Design the housing that protects a racing drone's camera and lets its angle be set by hand from 15 to 60 degrees up. With the datum where the optical axis crosses the tilt axis, the camera body is 14 x 14 mm and runs from 6.4 mm behind to 1.8 mm ahead, its 11.2 mm lens ends 10.1 mm ahead, and its plug enters the back 3.5 mm below the axis. M2 threads in both sides of the camera lie on the tilt axis; screws clamp it there between two flexible cheeks, 18.6 mm apart inside. Below the tilt axis a rib 3.2 mm wide stands 0.85 mm in from each cheek, its top hollowed into a round seat of 4.66 mm diameter for a boss on the housing. The 3.5 g camera must stay put in flight and in head-on crashes, and 30,000 housings are needed yearly.

Head-on hits should land on plastic before glass, so the chin reaches 11.4 mm ahead of the pivot, 1.3 mm past the lens. PP takes such knocks without cracking, and moulding suits the number.

The sleeve has 0.8 mm walls. Inside, four ribs grip the camera with 0.04 mm of squeeze a side, and a step in each stops it at its front face. It therefore slides in from behind and stays there while the screws are fitted. The back is open below, which leaves room for the plug and its wires.

Clamping force must not bend the thin wall, so the plastic behind each pivot boss is solid almost to the camera. The 4.6 mm bosses stand 9.2 mm out, 0.1 mm short of the cheeks, and are chamfered to enter easily.

The tool opens along the optical axis. Two side slides form the bosses, pivot holes and raised panels, and a top slide forms two vents.

The part in CadQuery (millimetres):

```python
"""Camera pod. The origin is where the optical axis crosses the tilt axis; z points ahead along the optical axis, and y up."""

import math
import cadquery as cq

DRAFT = 0.7
LEAN = math.tan(math.radians(DRAFT))
SKIN = 0.8
CHEEK_X = 9.3
PIVOT_HOLE = 2.1
POD = [(-7.1, 8.1, 8.1, -8.1, 2, 2), (1.8, 7.9, 7.9, -7.9, 2, 2),
       (1.8, 7.9, 7.9, -7.3, 2, 2), (6, 7.35, 7.1, -7.2, 5, 2.4), (9, 6.9, 6.9, -7.15, 6.4, 2.9), (12.4, 6.6, 6.8, -7.1, 6.4, 3.6)]
POD_NOTCH = [(1.8, -9), (1.8, -6.8), (-1.5, -6.7), (-7.2, -3.2), (-7.2, -9)]     # z, y: the sleeve is open below, and its sides hook under the camera's corners
POD_FACE = [(9.2, 10.2), (4.8, 8.6), (0.7, 8.2), (-2.8, 8.7), (-5.2, 10.1), (-6.8, 11.5), (-8.8, 12)]
CHIN_Z, CHIN_SWEEP = 11.4, 4.2
LENS_BORE = 11.6
POD_PANEL = [(7.7, 3.4), (0.6, 3), (-0.7, 3.6), (-1.9, 7), (2, 6.8), (6.2, 5.6)]
POD_STRAKES = [(4.3, -3.7, 4), (4.6, -5, 3)]                # z, y, length
POD_RELIEF = 0.65
POD_VENT = [(0.7, -2), (4.3, -2), (3.6, 1.8), (2.1, 4.7), (0.7, 4.3)]
BOSS_D, BOSS_X = 4.6, CHEEK_X - 0.1
POD_RIB_Y, POD_RIB_W, POD_RIB_GRIP, POD_RIB_STEP = 3.6, 0.8, 0.04, 0.7      # four ribs grip the camera, and a step in each stops it
CAMERA_W = 14
CAMERA_FRONT = 1.8


def drafted_box(x0, x1, y0, y1, z0, z1, opening):
    """A block that has these sizes at z0, and widens (1) or narrows (-1) toward z1."""
    grow = 2 * opening * abs(z1 - z0) * LEAN
    return (
        cq.Workplane("XY", origin=((x0 + x1) / 2, (y0 + y1) / 2, z0))
        .rect(x1 - x0, y1 - y0)
        .workplane(offset=z1 - z0)
        .rect(x1 - x0 + grow, y1 - y0 + grow)
        .loft(ruled=True)
    )


def pod_body(wall=0.0):
    """The pod as a solid, with its hollow face and pointed chin; with a wall, the room inside it."""
    sections = []
    for k, (z, half, top, bottom, upper, lower) in enumerate(POD):
        section = (
            cq.Sketch()
            .rect(2 * (half - wall), top - bottom - 2 * wall)
            .vertices(">Y").fillet(upper - wall)
            .reset()
            .vertices("<Y").fillet(lower - wall)
            .reset()
        )
        height = z - (k == 0 and wall > 0)
        place = cq.Location(cq.Vector(0, (top + bottom) / 2, height))
        sections.append(section.faces().val().outerWire().moved(place))
    body = cq.Workplane(obj=cq.Solid.makeLoft(sections[:2], True))
    body = body.union(cq.Workplane(obj=cq.Solid.makeLoft(sections[2:])))
    face = (
        cq.Workplane("YZ")
        .spline([(y, z - 1.2 * wall) for y, z in POD_FACE])
        .lineTo(POD_FACE[-1][0], 15)
        .lineTo(POD_FACE[0][0], 15)
        .close()
        .extrude(10, both=True)
    )
    chin = (
        cq.Workplane("XZ")
        .moveTo(-9, CHIN_Z - CHIN_SWEEP - wall)
        .threePointArc((0, CHIN_Z - wall), (9, CHIN_Z - CHIN_SWEEP - wall))
        .lineTo(9, 15)
        .lineTo(-9, 15)
        .close()
        .extrude(11, both=True)
    )
    return body.cut(face).cut(chin)


def pod_hull():
    """The outside: body, raised panels and strakes, and the pivot bosses."""
    body = pod_body()
    relief = (
        cq.Workplane("YZ", origin=(4.9, 0, 0))
        .polyline([(y, z) for z, y in POD_PANEL])
        .close()
        .extrude(4.3)
        .edges("|X")
        .fillet(0.5)
    )
    for z, y, length in POD_STRAKES:
        relief = relief.union(cq.Workplane("YZ", origin=(4.9, y, z)).slot2D(length, 0.7, 90).extrude(4.3))
    relief = relief.intersect(body.translate((POD_RELIEF, POD_RELIEF / 2, 0)))
    boss = (
        cq.Workplane("YZ", origin=(BOSS_X - 2, 0, 0))
        .circle(BOSS_D / 2)
        .extrude(2)
        .faces(">X")
        .edges()
        .chamfer(0.3)
    )
    relief = relief.union(boss)
    return body.union(relief).union(relief.mirror("YZ"))


def pod_room():
    """The hollow, less the ribs and a land behind each pivot boss: the screws clamp the camera through solid plastic."""
    half = CAMERA_W / 2
    room = pod_body(SKIN)
    for side in (1, -1):
        room = room.cut(drafted_box(*sorted((side * (half + 0.1), side * CHEEK_X)), -BOSS_D / 2, BOSS_D / 2, -BOSS_D / 2, 6, 1))
        for y in (POD_RIB_Y, -POD_RIB_Y - POD_RIB_W):
            for proud, end, opening in ((POD_RIB_GRIP, -2, -1), (POD_RIB_STEP, POD[-1][0], 1)):
                room = room.cut(drafted_box(*sorted((side * (half - proud), side * CHEEK_X)), y, y + POD_RIB_W, CAMERA_FRONT, end, opening))
    return room


def pod_vents():
    return (
        cq.Workplane("XZ", origin=(0, 5.6, 0))
        .polyline(POD_VENT)
        .close()
        .extrude(-4)
        .edges("|Y")
        .fillet(0.5)
        .mirror("YZ", union=True)
    )


def pod_notch():
    return cq.Workplane("YZ").polyline([(y, z) for z, y in POD_NOTCH]).close().extrude(CHEEK_X, both=True)


def pod_lens_bore():
    return cq.Workplane("XY", origin=(0, 0, 6.5)).circle(LENS_BORE / 2).extrude(6.5)


pivot_hole = cq.Workplane("YZ").circle(PIVOT_HOLE / 2).extrude(CHEEK_X + 0.5, both=True)

result = (
    pod_hull()
    .cut(pod_room())
    .cut(pod_vents())
    .cut(pod_notch())
    .cut(pod_lens_bore())
    .cut(pivot_hole)
)
```
